A robot's wrist bends on two crossing axes. Its two joint drives need a common holder, 100 a year of this hand, half of them for the neck.

Datum: where the pitch axis (along x) meets the forearm's centre line, z up.
- Pitch drive: housing face at x = 24, its body toward −x.
- Roll drive: axis along y at z = −52, housing face at y = 24, its body toward −y.
- Both housings: 48 mm across, four M2.5 threads 4.5 mm deep on a 42 mm circle, at 45° to the axes.
- In each, a bearing ring of 36 mm outside stands 1.8 mm out of the face. The holder must centre it and press on it through a shim of about 0.2 mm.
- A 25 mm output flange turns in the middle of each; its 30 mm seal, 2.5 mm wide, needs a seat.
- Links on the outputs swing ±45°, beyond x = 30 and y = 30.
- Torque: 11 N m peak.

Between each housing and the link that swings past it there are only 6 mm. So the holder is two flat rings, each 5 mm thick, which leaves a 1 mm running gap. They meet at a right angle, and I mill them from one piece of 7075, so that no joint can shift the two axes.

Each ring is 50 mm across. On the housing's side, a recess of 36.1 mm, 2 mm deep, centres the bearing ring and clamps it through the shim. In front of it a 30 mm bore takes the seal. The M2.5 heads are sunk by their full height, so nothing reaches into the running gap.

The rings join along a corner 32 mm long, halfway between the two axes. With the peak torque bending it across the plate, the stress is 11,000 / (32 × 5² / 6) = 83 MPa. That is low for this alloy, so I add no rib.

Tangents lead from each ring to the corner.

The inside corners are rounded. Where each ring's rim meets an end of the corner, no end mill can cut a sharp notch through the plate, so both notches have a radius of 3 mm. Along a sharp inside of the corner the stress would peak above the 83 MPa. A radius of 1.5 mm there lowers that peak, and still clears the housings by 0.6 mm.

The part in CadQuery (millimetres):

```python
"""Left wrist cross."""

"""Two plates at a right angle, each the ring of a joint drive. The origin lies on the pitch axis at the brief's x = 30; x points to the brief's y, y to its -z and z to its -x."""

import math
import cadquery as cq

WRIST_PITCH = 106
WRIST_ROLL = 158
WRIST_OUT = 30
PILOT_PLAY = 0.1
GAP = 1  # between two links at a module
SPIGOT = 2
NOTCH_R = 3  # where a ring's rim meets an end of the corner: an end mill cuts it through the plate
INSIDE_R = 1.5  # along the inside of the corner; it clears the housings by 0.6

radius, thickness = 25, 5  # the ring
seal_d = 30
roller_od = 36
mount_pcd = 42
thread, clear, sink = 2.5, 2.9, 5.2  # M2.5 screws into the housing

half = 16
front = GAP + thickness
near, far = WRIST_OUT - front, WRIST_OUT - GAP
shift = (WRIST_ROLL - WRIST_PITCH) / 2


def touch(x, y, way):
    """Where the tangent from a corner meets the ring's rim."""
    a = math.atan2(y, x) + way * math.acos(radius / math.hypot(x, y))
    return radius * math.cos(a), radius * math.sin(a)


def angle_plate(start, end):
    """The round end, and its tangents to the straight part along the corner; the notch between rim and corner has a radius."""
    low, high = shift - half, shift + half
    return (
        cq.Workplane("XY", origin=(0, 0, start))
        .moveTo(far, low)
        .lineTo(far, high)
        .lineTo(near, high)
        .lineTo(*touch(near, high, 1))
        .threePointArc((-radius, 0), touch(near, low, -1))
        .lineTo(near, low)
        .close()
        .extrude(end - start)
        .edges("|Z")
        .edges(cq.selectors.NearestToPointSelector((near, low, (start + end) / 2)))
        .fillet(NOTCH_R)
    )


def second(body):
    """The same body on the other leg of the corner."""
    middle = WRIST_OUT / 2
    return body.rotate((middle, shift, middle), (middle + 1, shift, middle - 1), 180)


# the seal's bore, the recess that centres and clamps the output bearing, and sunk screws into the housing
plate = (
    angle_plate(GAP, front)
    .faces(">Z").workplane(origin=(0, 0, front))
    .cboreHole(seal_d, roller_od + PILOT_PLAY, SPIGOT)
    .faces("<Z").workplane(origin=(0, 0, GAP))
    .polarArray(mount_pcd / 2, 45, 360, 4)
    .cboreHole(clear, sink, thickness - thread)
)

# the radius along the inside of the corner
room = angle_plate(front, front + INSIDE_R)
inside = room.intersect(second(room)).cut(
    cq.Workplane("XZ")
    .center(near - INSIDE_R, front + INSIDE_R)
    .circle(INSIDE_R)
    .extrude(100, both=True)
)

result = plate.union(second(plate)).union(inside)
```
